The magnets of a servo motor's rotor are bonded on a core 42 mm long, stacked from this sheet. The core carries their flux and passes 7.1 N m to the shaft at up to 4500 rpm.

From the shaft's axis:
- Shaft seat 23.035 to 23.048 mm, pressed. One keyway, 3 mm wide, with its floor 10.4 mm out.
- Eight magnets to a row, each a 40° arc 3 mm thick. Their backs lie at a radius of 17.73 mm, with 0.03 mm of glue. They need spacing while the glue sets.
- Two rows, each 21 mm long. The second row's poles stand 7.5° on from the first, on the same keyway, and one sheet has to serve both.
- Gap field 0.95 T at a radius of 21.5 mm, turning with the rotor.

60,000 cores are needed a year.

The magnets turn with the core, so its field is nearly steady and low loss isn't worth paying for. M400-50A at 0.5 mm does, and takes 84 press strokes to a core where 0.35 mm sheet would take 120. Half a pole's flux is 0.95 × 21.5 / 4 = 5.1 T mm. Spread over the 6.2 mm between bore and rim, that is about 0.8 T.

The outside is 35.4 mm. Eight ridges, 1.2 mm wide and 0.6 mm high, stand in the 1.5 mm spaces between magnets and locate them.

A tab in the bore enters the keyway. It stands 3.75° off a pole's middle, so a half core that is turned over has its poles 7.5° further on, and one die makes both rows. The tabs back up the press fit; if they took the whole torque, each would see 7.1 / 0.0115 / 84 = 7 N.

Bore and rim are cut at one station, so they run true to each other.

The model, in CadQuery:

```python
"""Rotor sheet."""

import cadquery as cq

POLES, STAGGER, CORE_SHEET = 8, 7.5, 0.5
CORE_BORE = 23
CORE_D = 35.4
RIDGE_W, RIDGE_H = 1.2, 0.6
KEYWAY_W, KEYWAY_FLOOR = 3, 10.4

# ridges that space the magnets
ridge = (
    cq.Workplane("XY")
    .box(2 * RIDGE_H, RIDGE_W, CORE_SHEET, centered=(True, True, False))
    .edges("|Z")
    .fillet(0.3)
)
ridges = (
    cq.Workplane("XY")
    .polarArray(CORE_D / 2, 180 / POLES, 360, POLES)
    .eachpoint(lambda loc: ridge.val().moved(loc))
)

# the tab is off the pole's middle, so a core that is turned over is staggered
tab = (
    cq.Workplane("XY")
    .box(KEYWAY_W, KEYWAY_W - 0.06, CORE_SHEET, centered=(False, True, False))
    .edges("|Z")
    .fillet(0.3)
    .translate((KEYWAY_FLOOR + 0.2, 0, 0))
    .rotate((0, 0, 0), (0, 0, 1), STAGGER / 2)
)

sheet = (
    cq.Workplane("XY")
    .circle(CORE_D / 2)
    .circle(CORE_BORE / 2)
    .extrude(CORE_SHEET)
    .union(ridges)
    .union(tab)
)

result = sheet
```
